The shelf carries the foot-mounted gearmotor that drives an outfeed roller by chain. It projects inward from one conveyor rail.

- The rail is a mild steel box tube, 120 mm high with a 5 mm wall. Its inner face is the datum across the line.
- The gearmotor's front face stands 19 mm inside the datum. Its foot runs back 140 mm from there and is 200 mm long along the line and 12 mm thick.
- Four M10 fixings sit 25 and 110 mm behind the front face, 72 mm either side of the middle. The foot is slotted, and slides 10 mm each way to tighten the chain.
- The foot's underside lies 30 mm below the rail's top.
- Chain pull: up to 6 kN along the line, 75 mm above the foot's underside and 13 mm outside the datum. Gearmotor: 16 kg.

The chain pulls almost over the rail's face, so it hardly levers the shelf sideways. What matters is twist: 6 kN at 82 mm above mid-thickness is about 0.5 kN m. A 220 × 15 mm section takes that at roughly 31 MPa, so a plain S235 plate is enough, with no gussets.

It is 170 mm deep, from the rail's face to 11 mm past the back of the foot, and welds along its full 220 mm edge. That length also keeps the 200 mm foot fully supported at both ends of its 10 mm adjustment.

The four holes are tapped M10, so nobody has to hold nuts under the conveyor. With a 25 mm screw through the 12 mm foot, the 15 mm plate gives 13 mm of thread. The blank is laser-cut, then tapped.

CAD program (build123d, mm):

```python
"""Motor shelf. Its origin lies under the gearmotor's face."""

import math
from build123d import *

UP = (Align.CENTER, Align.CENTER, Align.MIN)
DOWN = (Align.CENTER, Align.CENTER, Align.MAX)


def grid(xs, ys):
    return [(x, y) for x in xs for y in ys]


PASS_HEIGHT = 800
ROLLER_TUBE = (133, 6)
ROLLER_PITCH = 1100
ROLLER_Z = PASS_HEIGHT - ROLLER_TUBE[0] / 2
FRAME_TUBE = (60, 120, 5, 10)
FRAME_X = 505
FRAME_INSIDE = FRAME_X - FRAME_TUBE[0] / 2
SECTIONS = (-4720, 2600, 5900)  # the last two are the input conveyor
ROLLERS = [y + k * ROLLER_PITCH for y in SECTIONS for k in (-1, 0, 1)]
OUTFEED_Y = ROLLERS[1]
OUTFEED_CENTRES = 404.3
OUTFEED_X = 488
OUTFEED_Z = 705
OUTFEED_MOTOR = Vector(OUTFEED_X - 32, OUTFEED_Y + math.sqrt(OUTFEED_CENTRES ** 2 - (ROLLER_Z - OUTFEED_Z) ** 2), OUTFEED_Z)
OUTFEED_BOLTS = grid((-110, -25), (-72, 72))
MOTOR_SHELF = (170, 220, 15)


def drill(points, d, depth, plane):
    """Holes that go into the piece from a face."""
    with Locations(plane):
        with Locations(*points):
            Cylinder(d / 2, depth, align=DOWN, mode=Mode.SUBTRACT)


def pad(points, size, plane=Plane.XY, mode=Mode.ADD):
    with Locations(plane):
        with Locations(*points):
            Box(*size, align=UP, mode=mode)


def level(z):
    return Plane.XY.offset(z)


with BuildPart() as shelf:
    pad([(FRAME_INSIDE - OUTFEED_MOTOR.X - MOTOR_SHELF[0] / 2, 0)], MOTOR_SHELF)
    drill(OUTFEED_BOLTS, 10, MOTOR_SHELF[2], level(MOTOR_SHELF[2]))

result = shelf.part
```
